- The zero end of a 72 in folding wooden rule; 200,000 a year.
- Datum: pivot axis. Zero is 152.4 mm away, on the outside of a U-shaped cap: 0.4 mm sheet, 7.2 mm long, 3.4 mm thick overall. Two stakes in its inner leg, 1.5 mm at the root and 0.4 long, sit 4.4 mm from zero, 4.7 off centre.
- Inner face, at the pivot: a steel plate, 41.2 x 15.9 mm. Its hollow stands 0.6 mm into the slat over 30 x 8 mm. Four 1.6 mm prongs, 0.65 long, sit 6.5 mm along and 5.6 across. Its 38 mm flanges close over both edges, leaning in 14°. The next slat's plate sets a 0.5 mm boss into the hollow, and two lock lugs into slots that reach 18.7 mm from the pivot.
- Outer face: a flush washer, 6.4 x 0.5 mm, on a 2.2 mm shank.
- The next slat's scale takes over 25.4 mm past the pivot.
- Sixteenths on both faces and edges; no marking dies.
- Bending 1.13 N m flatwise; damp.

The slat must keep its length in damp and bear 1.13 N m. Hard maple with lengthwise grain does both, the second with the plate's help. At the pivot, its weakest section, an inch tick also crosses the outer face, and the wood alone would see 1.13 N m / 14.4 mm³ = 78 MPa, against about 109 at rupture when dry (12% moisture) and about 79 when damp (20%). These are averages, so many a damp slat would break if left to itself. But the closed flanges make the plate bend with the wood: a steel channel of 2.6 mm³, it holds 0.65 N m even if it yields at 250 MPa, which leaves the wood 0.48 N m / 14.4 mm³ = 33 MPa.

It is planed and then routed. The tip is thinned to 2.6 mm so that the cap lies flush. The shoulder stands 0.2 mm clear of the cap's legs, so the cap seats on the end grain alone and zero stays true.

At the pivot both edges are bevelled at 14°, narrower at the outer face, so the closed flanges can't lift off. Pilots of 1.5 mm hold the 1.6 mm prongs tight. The pocket is 0.6 mm deep, so its floor backs the plate's hollow, and 2.3 mm of wood remains under the washer's counterbore.

Without marking dies, the ticks are routed vees, 0.15 mm deep. They leave out what the plate and the cap cover.

The model, in CadQuery:

```python
"""First slat. The origin lies midway between zero and the pivot, which is at x = 76.2; the inner face is down, at z = -1.7."""

import cadquery as cq
import math

INCH = 25.4
PITCH = 6 * INCH  # pivot to pivot, and pivot to the face of a cap
OVERHANG = INCH  # wood beyond a pivot
WIDTH, THICK = 5 / 8 * INCH, 3.4
END_R = 50
DIVISION = INCH / 16
TICKS = {16: WIDTH / 2, 8: 6, 4: 4.8, 2: 3.8, 1: 2.8}  # every so many divisions: length from the edge
TICK_DEPTH = 0.15
UNDER_PLATE, ON_CAP = 12, 4  # divisions that a plate and a cap cover
SPAN, BEYOND = round(PITCH / DIVISION), round(OVERHANG / DIVISION)
END_INNER_FACE = range(UNDER_PLATE + 1, SPAN - ON_CAP)
END_OUTER_FACE = range(1 - BEYOND, SPAN - ON_CAP)
SHEET, BEND_R = 0.4, 0.6
FLANGE_L = 38
BEND_Y = WIDTH / 2 - SHEET - BEND_R
BEVEL = 14  # the flanges lean in over the wood
LIFT = 0.5
SOCKET_RELIEF = 0.1  # deeper than the boss
SOCKET_H = LIFT + SOCKET_RELIEF
PRONGS = [(x, y) for x in (-6.5, 6.5) for y in (-5.6, 5.6)]  # burst through the plate into the wood
WASHER_T = 0.5
SEAT_Y = BEND_Y + BEND_R * math.tan(math.radians(90 + BEVEL) / 2)  # where the bevel meets the inner face
SEAT_X, RUNOUT_R = FLANGE_L / 2 + 0.5, 30  # where the bevel runs out
POCKET_L, POCKET_W, POCKET_DEPTH = 38.4, 8.2, SOCKET_H  # it clears the slots for the lugs; its floor backs the socket under the washer
PIN_HOLE, PRONG_DEPTH = 1.5, 0.8  # pilots for stakes and prongs, 0.1 tight on these
SHANK_HOLE = 2.8
COUNTERBORE = 6.7
CAP_L = 7.2
TONGUE_L = CAP_L + 0.2  # to the shoulder, so that the cap seats on the end grain alone
STAKES = [(4.4, y) for y in (-4.7, 4.7)]  # from the measuring face
STAKE_DEPTH = 0.5  # in the wood
TIP_CHAMFER = 0.3  # on the wood, clear of the cap's bends
SEAT = (PITCH / 2, 0, -THICK / 2)  # the pivot on the inner face, z into the wood
TIP = -PITCH / 2


def tick_length(n):
    return next(length for every, length in TICKS.items() if n % every == 0)


def engrave(slat, z, divisions):
    """Cuts the ticks along both edges of one face."""
    for length in TICKS.values():
        points = [(-n * DIVISION, 0) for n in divisions if tick_length(n) == length]
        for y in (-WIDTH / 2, WIDTH / 2):
            ticks = (
                cq.Workplane("XZ", origin=(PITCH / 2, y, z))
                .pushPoints(points)
                .polygon(4, 2 * TICK_DEPTH)
                .extrude(length, both=True)
            )
            slat = slat.cut(ticks)
    return slat


def seat_cutter():
    """What is routed away for one plate: both bevels and the prongs' pilots."""
    cutter = cq.Workplane("XY")
    for y, depth, taper in (SEAT_Y, THICK, -BEVEL), (BEND_Y, 1, 45):  # the bevel, then room for the flange's bend
        cutter = cutter.union(
            cq.Workplane("XY")
            .center(OVERHANG - SEAT_X, y + RUNOUT_R)
            .slot2D(2 * OVERHANG + 2 * RUNOUT_R, 2 * RUNOUT_R)
            .extrude(depth, taper=taper)
        )
    pilots = cq.Workplane("XY").pushPoints(PRONGS).circle(PIN_HOLE / 2).extrude(PRONG_DEPTH)
    return cutter.mirror("XZ", union=True).union(pilots)


def pocket_cutter():
    """What a socket plate's seat takes besides: room for the socket, the shank's hole and the washer's counterbore."""
    cutter = cq.Workplane("XY").slot2D(POCKET_L, POCKET_W).extrude(POCKET_DEPTH)
    for diameter, depth in (SHANK_HOLE, THICK), (COUNTERBORE, WASHER_T):
        cutter = cutter.union(
            cq.Workplane("XY", origin=(0, 0, THICK)).circle(diameter / 2).extrude(-depth)
        )
    return cutter


def jointed_strip(start):
    """A planed strip from x = start, with a seat and a crowned end."""
    end = PITCH / 2 + OVERHANG
    corner = end - END_R + math.sqrt(END_R**2 - (WIDTH / 2) ** 2)
    return (
        cq.Workplane("XY")
        .moveTo(start, -WIDTH / 2)
        .lineTo(corner, -WIDTH / 2)
        .threePointArc((end, 0), (corner, WIDTH / 2))
        .lineTo(start, WIDTH / 2)
        .close()
        .extrude(THICK / 2, both=True)
        .cut(seat_cutter().translate(SEAT))
    )


def capped_strip():
    """An end slat before its pivot is bored. The tongue lets the cap lie flush."""
    tongue = cq.Workplane("XY", origin=(TIP + SHEET, 0, 0)).box(
        TONGUE_L - SHEET, WIDTH, THICK - 2 * SHEET, centered=(False, True, True)
    )
    stakes = (
        cq.Workplane("XY", origin=(TIP, 0, SHEET - THICK / 2))
        .pushPoints(STAKES)
        .circle(PIN_HOLE / 2)
        .extrude(STAKE_DEPTH, both=True)
    )
    slat = (
        jointed_strip(TONGUE_L - PITCH / 2)
        .union(tongue)
        .faces("<X")
        .edges("|Y")
        .chamfer(TIP_CHAMFER)
        .cut(stakes)
    )
    slat = engrave(slat, -THICK / 2, END_INNER_FACE)
    return engrave(slat, THICK / 2, END_OUTER_FACE)


result = capped_strip().cut(pocket_cutter().translate(SEAT))
```
